The open front of an outdoor control cabinet needs a stiff edge for its door to seal and lock against. The cabinet is a 2 mm sheet wrap, 736 × 666 mm inside with 43 mm corner radii. A foam ring on the door, 10 mm wide, lands from 2 to 12 mm inside the wrap's inner face. Two lock cams turn toward one upright side; their axes are 48 mm from the wrap's inner face, 145 and 511 mm above its floor. They reach 32 mm and grip 5 mm behind the front edge, with some 200 N each. A loaded panel, 644 mm wide and 585 high, must pass through afterwards. 200 a year.

Foam needs a flat face wider than itself, and the panel needs the opening. A ring 15 mm wide gives the foam 3 mm to spare inside, and leaves 706 × 636 mm free.

I laser-cut it in one piece from 5 mm S235 and weld it inside the wrap. Folding the thin sheet inward would leave four open corners to seal. The thickness also brings the rear face to where the cams grip.

The cams would end 1 mm short of the plain ring, so two tabs, 60 mm high, come 15 mm further in and give them 14 mm of overlap. With 200 N at 23 mm from the wrap, a tab sees 18 MPa. The tabs narrow the way in, but the centred panel still passes them with 16 mm to spare.

CAD program (build123d, mm):

```python
"""Cabinet rim. The door's gasket lands on it, and the locks' cams catch behind its tabs.

Drawn in the truck's axes, Z up from the ground. The cabinet opens toward -X, with its front edge at x = -1467;
the wrap's inner faces are at z = 1087 (its floor) and at y = -368 (the locks' side).
"""

import math
from build123d import *

Z = Vector(0, 0, 1)
HERE = Location()
CUT = Mode.SUBTRACT


def sin(degrees):
    return math.sin(math.radians(degrees))


def tan(degrees):
    return math.tan(math.radians(degrees))


def spot(axis, u, v, w=0):
    """A point of a sketch that lies square to that axis: (u, v) is (y, z), (x, z) or (x, y)."""
    return Vector(*{"x": (w, u, v), "y": (u, w, v), "z": (u, v, w)}[axis])


def trace(points, axis="z", at=0, closed=True):
    """A wire through corners (u, v), or (u, v, radius) where they are round."""
    corners, runs = [spot(axis, *p[:2], at) for p in points], []
    for k, (p, corner) in enumerate(zip(points, corners)):
        if len(p) > 2 and p[2]:
            a, b = (corners[k - 1] - corner).normalized(), (corners[(k + 1) % len(points)] - corner).normalized()
            half = a.get_angle(b) / 2
            runs.append([corner + a * p[2] / tan(half), corner + (a + b).normalized() * (p[2] / sin(half) - p[2]), corner + b * p[2] / tan(half)])
        else:
            runs.append([corner])
    edges = []
    for run, following in zip(runs, runs[1:] + runs[:1] * closed):
        edges += [Edge.make_three_point_arc(*run)] if len(run) > 1 else []
        edges += [Edge.make_line(run[-1], following[0])] if (run[-1] - following[0]).length > 1e-6 else []
    return Wire(edges)


def oblong(u0, u1, v0, v1, r=0):
    return [(u0, v0, r), (u1, v0, r), (u1, v1, r), (u0, v1, r)]


def prism(points, axis, a, b, mode=Mode.ADD, at=HERE):
    """Extrudes an outline along an axis, from a to b."""
    extrude(at * Face(trace(points, axis, a)), amount=b - a, dir=way(at, spot(axis, 0, 0, 1)), mode=mode)


def way(place, direction=Z):
    return (place * Pos(direction)).position - place.position


CABINET_X, CABINET_S, CABINET_Z, CABINET_R, CABINET_T = (-1467, -1335), 370, (1085, 1755), 45, 2
RIM_T = 5
LOCK_S = 320
LOCK_Z = (1232, 1598)


def cabinet_line(inset):
    return oblong(inset - CABINET_S, CABINET_S - inset, CABINET_Z[0] + inset, CABINET_Z[1] - inset, CABINET_R - inset)


with BuildPart() as rim:
    prism(cabinet_line(CABINET_T), "x", CABINET_X[0], CABINET_X[0] + RIM_T)
    prism(cabinet_line(17), "x", CABINET_X[0], CABINET_X[0] + RIM_T, CUT)
    for z in LOCK_Z:
        prism(oblong(8 - CABINET_S, -LOCK_S - 18, z - 30, z + 30, 4), "x", CABINET_X[0], CABINET_X[0] + RIM_T)

result = rim.part
```
